Bunches of leaves between two harvester belts vary in thickness, so one belt is backed by rollers on sprung arms. This is the arm.

Datum: the pivot axis, a fixed pin of 15.9 mm with 8.2 mm between its collar and washer. At rest the roller's axis lies at (-35.5, 90), and the spring's hook, of 4 mm wire, at (60, 12), pulling toward +y. The roller hangs on an 18 mm spacer welded under the arm and held meanwhile by an M12 bolt. The belt's force acts 32 mm below the arm.

The arm swings 35° outward. There the spring pulls 615 N and the roller pushes back with 370 N. Half the arms are mirrored.

Muddy, and never greased on the day. Quantity 540 a year.

The pivot leaves 8.2 mm, so the arm is 8 mm S235 plate: at that thickness it swings freely but can't tilt far. Rolled plate can come 0.3 mm thicker and would jam, so any over 8.1 mm is faced to 8 mm across the 36 mm round the pivot. Those faces and the bore are masked from paint. A flat bell crank can be turned over for the mirrored side, so one laser-cut profile serves all 540.

The roller leg runs from an 18 mm radius at the pivot to 16 mm at the roller. A 24 mm wide tail carries the spring at 60 mm, so at rest the roller gets 60/90 of the spring's pull.

Full swing bends the pivot section with 370 N × 94 mm = 35 N m. With the 16 mm bore taken out, that is 22 MPa. The low-hung roller twists the leg with about 13 N m, another 20 MPa or so.

The pivot bore is reamed to 16 mm, a loose running fit with 0.1 mm of play, because mud gets in. A 12.5 mm hole takes the bolt that holds the spacer for welding. The spring's eye sits in a 13 mm tongue, so the hook can close round it.

CAD program (FreeCAD, mm):

```python
"""Tension arm."""

import math
import FreeCAD as App
import Part
from FreeCAD import Vector

NIP = 82
PINCH = 1
CLAMP_BELT = (38, 30, 14)
BACKING_R = 32
BACKING_OFF = NIP - PINCH / 2 - CLAMP_BELT[2] - BACKING_R
SWING_L = 90
SWING_TAIL = 60
SWING_T = 8
SWING_PIN = 16
SPRING_EYE = 6
SPRING_TAB = (13, 8.5)
SPACER_BORE = 12.5


def sin(degrees):
    return math.sin(math.radians(degrees))


def cos(degrees):
    return math.cos(math.radians(degrees))


def upright_edges(plate):
    """The edges of a plate of the arm's thickness that run along z."""
    return [e for e in plate.Edges if abs(e.CenterOfMass.z - SWING_T / 2) < 1e-3]


def panel(u0, u1, v0, v1, radius):
    plate = Part.makeBox(u1 - u0, v1 - v0, SWING_T, Vector(u0, v0, 0))
    return plate.makeFillet(radius, upright_edges(plate))


def drill(d, depth, u, v):
    return Part.makeCylinder(d / 2, depth, Vector(u, v, 0))


def wrap(wheels):
    """The closed line round wheels (u, v, radius), listed counterclockwise."""
    headings = [
        math.degrees(math.atan2(b[1] - a[1], b[0] - a[0]) - math.acos((a[2] - b[2]) / math.dist(a[:2], b[:2])))
        for a, b in zip(wheels, (*wheels[1:], wheels[0]))
    ]

    def on(wheel, angle):
        return Vector(wheel[0] + wheel[2] * cos(angle), wheel[1] + wheel[2] * sin(angle), 0)

    edges = []
    for k, wheel in enumerate(wheels):
        enters, sweep_angle = headings[k - 1], (headings[k] - headings[k - 1]) % 360
        edges.append(Part.Arc(on(wheel, enters), on(wheel, enters + sweep_angle / 2), on(wheel, headings[k])).toShape())
        edges.append(Part.LineSegment(on(wheel, headings[k]), on(wheels[(k + 1) % len(wheels)], headings[k])).toShape())
    return Part.Wire(edges)


def spring_tab(y):
    """The tongue that a spring's hook goes through, on the edge at y."""
    x0, tip = SWING_TAIL - SPRING_TAB[0] / 2, y + SPRING_TAB[1]
    tab = Part.makeBox(SPRING_TAB[0], SPRING_TAB[1] + 1, SWING_T, Vector(x0, y - 1, 0))
    return tab.makeFillet(5, [e for e in upright_edges(tab) if abs(e.CenterOfMass.y - tip) < 1e-3])


def make_tension_arm():
    arm = Part.Face(wrap([(0, 0, 18), (-BACKING_OFF, SWING_L, 16)])).extrude(Vector(0, 0, SWING_T))
    arm = arm.fuse([panel(0, SWING_TAIL + 12, -12, 12, 3), spring_tab(12)]).removeSplitter()
    return arm.cut([
        drill(SWING_PIN, SWING_T, 0, 0),
        drill(SPACER_BORE, SWING_T, -BACKING_OFF, SWING_L),
        drill(SPRING_EYE, SWING_T, SWING_TAIL, 12),
    ])


result = make_tension_arm()
Part.show(result)
```
